Fingers start a rack screw by turning this ring, which surrounds the screw's head and spreads its clamp force onto a flat nylon washer 11.2 mm across. Measured up from the washer's top face, the hardened screw has a straight-knurled collar of 7.1 mm diameter from 1.2 to 2.4 mm, then an 82 degree cone widening to 8.6 mm at 3.25 mm, then a rim of 8.6 mm up to 3.75 mm and a domed crown. Its 4.83 mm thread must pass through during assembly. The ring must stay on the screw and turn with it at 0.3 N m, and carry 2,800 N from the cone to the washer, which bridges a 7.1 by 10.3 mm slot and slides under it as the screw is tightened. Neighbouring screws can be 12.7 mm away and must turn freely. We need 2,000,000 a year, cheap and black, for dry indoor racks.

The ring has to grip a knurl, so it should be softer than the screw yet strong enough for the cone. Low-carbon C10C steel does both: the seat bears on 15 mm² seen along the axis, or 186 MPa at 2,800 N. Turning would waste much of the bar, so it is cold formed from a wire slug, pierced and blackened.

The socket is 7.0 mm, 0.1 mm under the knurl. Its floor is 1 mm thick, leaving 0.2 mm below the collar so that the cone lands first. The seat has the cone's 82 degrees. Above it the bore opens to 9.4 mm, clear of the head's rim by 0.4 mm all round.

An outside of 11.1 mm stays within the washer and leaves 1.6 mm to the next ring. The height of 3.7 mm gives fingers a hold. The 5.1 mm bore passes the thread. Bending across the slot is to be tested.

CAD program (CadQuery, mm):

```python
"""Cup."""

from math import radians, tan
import cadquery as cq

LENGTH = 19.05  # from the tip to the top of the head's cone
THREAD_LENGTH = 15.8  # runs right through the washer
HEAD_D = 8.6
CONE_ANGLE = 82  # of head and seat
COLLAR_D = 7.1  # over a straight knurl, which bites into the cup so that fingers on the cup turn the screw
CUP_D = 11.1
CUP_H = 3.7
CUP_BORE = 5.1
SOCKET_D = COLLAR_D - 0.1  # takes the knurl
CUP_FLOOR = 1  # leaves room under the collar, so that the cone seats
GAP_D = 9.4  # the open ring round the head
GAP_H = 0.6
CUP_RIM_R = 0.6
CUP_EDGE_R = 0.2
SLOPE = tan(radians(CONE_ANGLE / 2))
CUP_Z = THREAD_LENGTH


def cone_z(d):
    """Height above the tip at which the head's cone has this diameter."""
    return LENGTH - (HEAD_D - d) / 2 / SLOPE


def corners(body, d):
    """The round edges of a turned body that have this diameter, lowest first."""
    edges = body.edges("%CIRCLE").filter(lambda e: abs(2 * e.radius() - d) < 1e-6).vals()
    return sorted(edges, key=lambda e: e.Center().z)


def cup_section():
    """Half section of the cup: a bore, the socket for the knurl, the head's seat and the gap."""
    gap_z = CUP_H - GAP_H
    seat_d = HEAD_D - 2 * (LENGTH - CUP_Z - gap_z) * SLOPE
    return [(CUP_BORE / 2, 0), (CUP_D / 2, 0), (CUP_D / 2, CUP_H), (GAP_D / 2, CUP_H), (GAP_D / 2, gap_z),
            (seat_d / 2, gap_z), (SOCKET_D / 2, cone_z(SOCKET_D) - CUP_Z), (SOCKET_D / 2, CUP_FLOOR),
            (CUP_BORE / 2, CUP_FLOOR)]


cup = cq.Workplane("XZ").polyline(cup_section()).close().revolve(360, (0, 0, 0), (0, 1, 0))
cup = cup.newObject([corners(cup, CUP_D)[-1]]).fillet(CUP_RIM_R)
cup = cup.newObject(
    [corners(cup, CUP_D)[0], *corners(cup, GAP_D), corners(cup, SOCKET_D)[0]]
).fillet(CUP_EDGE_R)

result = cup
```
